A swing bolt on a valve's gland pivots on this pin. From the outer face of the first lug, the pin crosses a lug 7.5 mm thick, a 10 mm gap holding the bolt's 9 mm wide eye, and a second 7.5 mm lug, 25 mm in all; every hole is 8.2 mm. The eye pulls upwards with up to 1.8 kN. The pin must not work its way out when the bolt is swung aside, yet a fitter must be able to remove it with pliers. There is free space beyond both lugs. The valve may be hosed down or splashed with mild chemicals. Each valve has two, so 6,000 are made a year.

An 8 mm shank fits the holes with 0.2 mm of play. Its load is shared by two shear sections: 1,800 / (2 × 50 mm²) = 18 MPa. Bending counts for more: with each lug's 900 N taken at the lug's middle and the eye's pull spread over its 9 mm, the lever is 8.75 - 2.25 = 6.5 mm, and 900 × 6.5 / 50.3 mm³ = 116 MPa. Even soft 304 yields only at about 205 MPa, so strength isn't the difficulty. Keeping it in place is.

A head 12 mm across and 2 thick stops one end. At the other, a 1.6 mm cross hole, 27.5 mm from the head, takes a split pin just outside the second lug. This leaves about 2 mm of end float, which does no harm, as the shank still fills most of the second lug.

The shank narrows to 6 mm between 24 and 26 mm, so the tip finds its way through three holes in a row. Total length under the head is 31 mm.

The pin is cold headed from 304 wire, which suits the small head and the number needed, and is then cross drilled.

The part in OpenSCAD (millimetres):

```openscad
// Hinge pin.

$fn = 96;

EDGE = 0.5;
LUG_T = 7.5;
LUG_GAP = 10;
LUG_X = LUG_GAP / 2 + LUG_T;
PIN_TIP_D = 6;
PIN_L = 31;
SPLIT_D = 1.6;
PIN_D = 8;
PIN_HEAD_D = 12;
PIN_HEAD_H = 2;
SPLIT_AT = 2 * LUG_X + 2.5;

// The solid of revolution about Z of an outline of [diameter, z].
module turned(outline) {
    rotate_extrude()
        polygon([for (p = outline) [p[0] / 2, p[1]]]);
}

// From under its head; the shank fills both lugs, and a thinner tip takes the split pin.
pin_outline = [
    [0, -PIN_HEAD_H],
    [PIN_HEAD_D, -PIN_HEAD_H],
    [PIN_HEAD_D, 0],
    [PIN_D, 0],
    [PIN_D, 2 * LUG_X - 1],
    [PIN_TIP_D, 2 * LUG_X + 1],
    [PIN_TIP_D, PIN_L - EDGE],
    [PIN_TIP_D - 2 * EDGE, PIN_L],
    [0, PIN_L]
];

module split_hole() {
    translate([0, 0, SPLIT_AT])
        rotate([0, 90, 0])
            cylinder(d = SPLIT_D, h = PIN_D + 1, center = true);
}

difference() {
    turned(pin_outline);
    split_hole();
}
```
